- Two of these, one on each side, join a sloping landing leg to the domed cup over a ball foot, on a small manned aircraft.
- Datum: centre of the leg's lower end. The leg is a box tube 25 wide and 70 high, falling outward at 28°.
- The leg has sleeved M5 holes at 63, 37 and 13 mm back from the datum along its axis, at 21 above, 21 below and 21 above the axis.
- The cup has a 25 mm fin that carries on the leg's line, with M5 holes 12 and 38 mm beyond the datum, 21 below and 21 above the axis.
- The cup's top is a dome with 2.3 mm wide grooves for the bracket's edge. The groove floor has a 98 mm radius, centred 91.7 mm outward of the datum and 134.7 mm below it.
- Load: 1,600 N upright on each foot, through the dome's axis, or 1,000 N upright with 500 N sideways at the floor, 288 mm below the datum. The pair shares it.
- Used indoors. Yearly need: 12.

A flat plate does this job, since leg and fin are equally wide. I have it laser-cut from 2 mm 6061-T6, which fits the 2.3 mm grooves, and anodised. The same plate serves both sides.

Between the leg's end and the fin only the two plates carry the bending. Each takes 800 N at 92 mm, or 74 N m. The plate is 74 mm deep there, and with a bolt hole out it has a modulus of about 1,610 mm³: 46 MPa, far below yield.

The sideways load asks more. Outward, 500 N at 288 mm adds 144 N m to the 92 N m of the 1,000 N: 118 N m on each plate, or 73 MPa. Across the plates, it bends the pair flatwise with 108 N m and twists it with 106 N m. The plates' middles are 27 mm apart, so each takes 4 kN along the leg, or 29 MPa, and 3.9 kN square to it. Over the 63 mm between the leg's bolts and the fin's, the latter bends a plate with 123 N m at each end, if both ends hold it alike. With 61 N m from the upright 1,000 N, that makes about 145 MPa in all, of the 240 MPa at yield.

The lower edge is cut to the groove's 98 mm radius, so the upright load presses plate on dome and doesn't hang on the fin's two bolts. A sideways load does pull on them. Toe and heel reach 86 mm to each side of the dome's axis, which steadies the cup against rocking. The upper edge rounds down to the toe with a 90 mm radius, and the inner corner above the heel has 20 mm. Five 5.5 mm holes take the bolts.

The model, in OpenSCAD:

```openscad
// Foot bracket. One of two flat plates that are bolted to the leg's end, and stand astride the cup's fin on its dome.

$fn = 96;

LOW_Z = 556;
M5_HOLE = 5.5;
KNEE_R = 435;
LEG_DROP = 28;
// the brackets' bolts through the leg, and through the cup's fin
FOOT_BOLTS = [[507, 21], [533, -21], [557, 21]];
CUP_BOLTS = [[582, -21], [608, 21]];
FOOT_R = 1030;
BALL_R = 128;
BALL_SIDE_R = 100;
BALL_BLEND = 50;
BALL_SHIFT = BALL_R - BALL_SIDE_R;
BALL_CROWN_R = BALL_SIDE_R + BALL_SHIFT / cos(BALL_BLEND);
BALL_CROWN_Z = BALL_SHIFT * tan(BALL_BLEND);
CAP_T = 1;
BALL_Z = BALL_CROWN_R - BALL_CROWN_Z + CAP_T;
CUP_TOP = 142;
CUP_WALL = 7;
BRACKET_FROM = 493;
BRACKET_H = 74;
BRACKET_T = 2;
BRACKET_TOE = 82;  // toe and heel stand on the dome, so far from its axis
BRACKET_NOSE_R = 90;
BRACKET_THROAT_R = 20;
BRACKET_LAND = 4;
STRAP_BAR = 12;

function polar(radius, angle) = radius * [cos(angle), sin(angle)];

// Where the lines through p and q at these angles cross.
function meeting(p, angle, q, other) =
    let (run = ((q[0] - p[0]) * sin(other) - (q[1] - p[1]) * cos(other)) / sin(other - angle))
    p + polar(run, angle);

// A place in the cup's section: up the ball from the rim, and out from the ball.
function cup_rim(along, out) =
    [BALL_SHIFT, 0] + polar(BALL_SIDE_R + out, BALL_BLEND)
    + along * [-sin(BALL_BLEND), cos(BALL_BLEND)];

DOME_FOOT = cup_rim(STRAP_BAR, CUP_WALL);
DOME_R = (pow(DOME_FOOT[0], 2) + pow(CUP_TOP - DOME_FOOT[1], 2)) / (2 * (CUP_TOP - DOME_FOOT[1]));
DOME_CENTRE = [0, CUP_TOP - DOME_R];
BRACKET_SEAT_R = DOME_R - 1.5;  // the floor of the grooves in which the brackets stand

// A place on the leg, seen from the side with the ball's centre as origin.
function on_leg(along, off) =
    [KNEE_R - FOOT_R, LOW_Z - BALL_Z] + polar(along, -LEG_DROP) + polar(off, 90 - LEG_DROP);

// The arc that rounds a corner between its two neighbours, as points.
function fillet(before, corner, after, r, steps = 24) =
    let (
        u = (before - corner) / norm(before - corner),
        v = (after - corner) / norm(after - corner),
        half = acos(u * v) / 2,
        centre = corner + (u + v) / norm(u + v) * r / sin(half),
        start = corner + u * r / tan(half) - centre,
        from = atan2(start[1], start[0]),
        turn = sign(u[1] * v[0] - u[0] * v[1]) * (180 - 2 * half)
    )
    [for (i = [0 : steps]) centre + polar(r, from + turn * i / steps)];

// Runs down the leg, and rounds off into the dome.
module bracket_outline() {
    top = on_leg(BRACKET_FROM, BRACKET_H / 2);
    bottom = on_leg(BRACKET_FROM, -BRACKET_H / 2);
    level = DOME_CENTRE[1] + sqrt(pow(BRACKET_SEAT_R, 2) - pow(BRACKET_TOE, 2));
    toe = [BRACKET_TOE + BRACKET_LAND, level];
    heel = [-BRACKET_TOE - BRACKET_LAND, level];
    nose = meeting(top, -LEG_DROP, toe, 113);
    throat = meeting(bottom, -LEG_DROP, heel, 90);
    polygon(concat(
        fillet(nose, top, bottom, 3),
        fillet(top, bottom, throat, 3),
        fillet(bottom, throat, heel, BRACKET_THROAT_R),
        [heel, toe],
        fillet(toe, nose, top, BRACKET_NOSE_R)
    ));
}

linear_extrude(BRACKET_T)
    difference() {
        bracket_outline();
        translate(DOME_CENTRE)
            circle(BRACKET_SEAT_R, $fn = 360);
        for (p = concat(FOOT_BOLTS, CUP_BOLTS))
            translate(on_leg(p[0], p[1]))
                circle(M5_HOLE / 2);
    }
```
